Under each of two motor encoders inside a robot's turning column, two 3.2 mm cables hang from a plug and tug at it with up to 10 N as the column turns. From the middle of the encoder's underside, in mm: the plug is 22 x 8 and 8 high, the cables leave it at x ±5, and the encoder has M3 threads at (±15.5, 15.5). Up to two in-line couplings must also hang here, upright at (37, -27) and (37, -18), between 44 and 64 below; their adhesive clips, 48 to 59 below, need a face 3.3 from their axes. The column's wall is 48 from a centre at (0, -22.5), and 400 pieces are needed a year.

The pull must go into the encoder's housing and not the plug. A 3 mm flange takes the two M3 screws, and a web 6 mm thick goes down behind the plug, 1 mm clear of it. At 20 to 26 mm below the encoder the web carries two eyes of 2.88 mm, straight under the cables. They grip the sheaths, and open to the front so that a cable presses in.

From the same level a 6 mm arm runs sideways to a tab for the couplings. The tab's face stands at x 33.7, which puts their axes at 37. It is 18 mm wide, enough for both side by side, and reaches 62 mm down, past the lower ends of their clips.

Flange, web, eyes, slanting arm and tab lie in different planes. Sintered PA12 makes them as one piece without a mould.

The part in FreeCAD (millimetres):

```python
"""Cable clamp. Under a motor's encoder: it takes the pull of both cables off the plug, and on a tab at its side it carries up to two in-line couplings."""

import FreeCAD as App
import Part
from FreeCAD import Vector

SHOULDER = 37
SIDES = (-1, 1)
AXIS_CABLE = 3.2
COMB_X = (-14.5, 4)
R_MOTOR_Y = 22.5
R_PLUG, R_CABLE_X, R_CLAMP_Z, R_CLAMP_T, R_CLAMP_SCREWS = (22, 8, 8), 5, (-26, -20), 3, [(-15.5, 15.5), (15.5, 15.5)]      # under an encoder
HEAD_TAB = (3, 18, -62)
LINK_DECK = 4
CHANNEL_Z = -7.3
CLIP = -CHANNEL_Z - LINK_DECK                # from a coupling's axis to the face that it sticks on


def block(x0, x1, y0, y1, z0, z1):
    return Part.makeBox(x1 - x0, y1 - y0, z1 - z0, Vector(x0, y0, z0))


def discs(points, d, z0, z1):
    return [Part.makeCylinder(d / 2, z1 - z0, Vector(x, y, z0)) for x, y in points]


def track(points, width, z0, z1):
    """A slot with round ends along a line of points."""
    slots = []
    for a, b in zip(points, points[1:]):
        a, b = Vector(a[0], a[1], z0), Vector(b[0], b[1], z0)
        along = (b - a).normalize() * (width / 2)
        side = Vector(-along.y, along.x, 0)
        outline = Part.Wire([
            Part.LineSegment(a - side, b - side).toShape(),
            Part.Arc(b - side, b + along, b + side).toShape(),
            Part.LineSegment(b + side, a + side).toShape(),
            Part.Arc(a + side, a - along, a - side).toShape(),
        ])
        slots.append(Part.Face(outline).extrude(Vector(0, 0, z1 - z0)))
    return slots


def eyes(lanes, mouth, z0, z1):
    """Each cable is pushed through a narrow mouth into an eye that grips its sheath."""
    cutters = []
    for x, d in lanes:
        cutters += discs([(x, 0)], 0.9 * d, z0, z1)
        cutters.append(block(x - 0.35 * d, x + 0.35 * d, -mouth, 0, z0, z1))
    return cutters


(low, high), back, (half, reach) = R_CLAMP_Z, R_PLUG[1] / 2 + 1, R_CLAMP_SCREWS[1]
(thick, width, foot), face = HEAD_TAB, SHOULDER - CLIP

plate = block(-half - 4, half + 4, back, reach + 4, -R_CLAMP_T, 0)
corners = [e for e in plate.Edges if e.BoundBox.ZLength > R_CLAMP_T / 2]
plate = plate.makeFillet(3.5, corners)
plate = plate.cut(discs(R_CLAMP_SCREWS, 3.6, -R_CLAMP_T - 1, 1))

stem = block(-2 * R_CABLE_X, 2 * R_CABLE_X, back, back + 2 * R_CLAMP_T, low, -R_CLAMP_T)

comb = block(-2 * R_CABLE_X, 2 * R_CABLE_X, -COMB_X[1], back, low, high)
comb = comb.cut(eyes([(s * R_CABLE_X, AXIS_CABLE) for s in SIDES], COMB_X[1] + 1, low - 1, high + 1))

arm = track([(2 * R_CABLE_X, back + R_CLAMP_T), (face - R_CLAMP_T - 1, width / 2 - R_MOTOR_Y - R_CLAMP_T)], 2 * R_CLAMP_T, low, high)
tab = block(face - thick, face, -R_MOTOR_Y - width / 2, -R_MOTOR_Y + width / 2, foot, high)

result = plate.multiFuse([stem, comb] + arm + [tab]).removeSplitter()
Part.show(result)
```
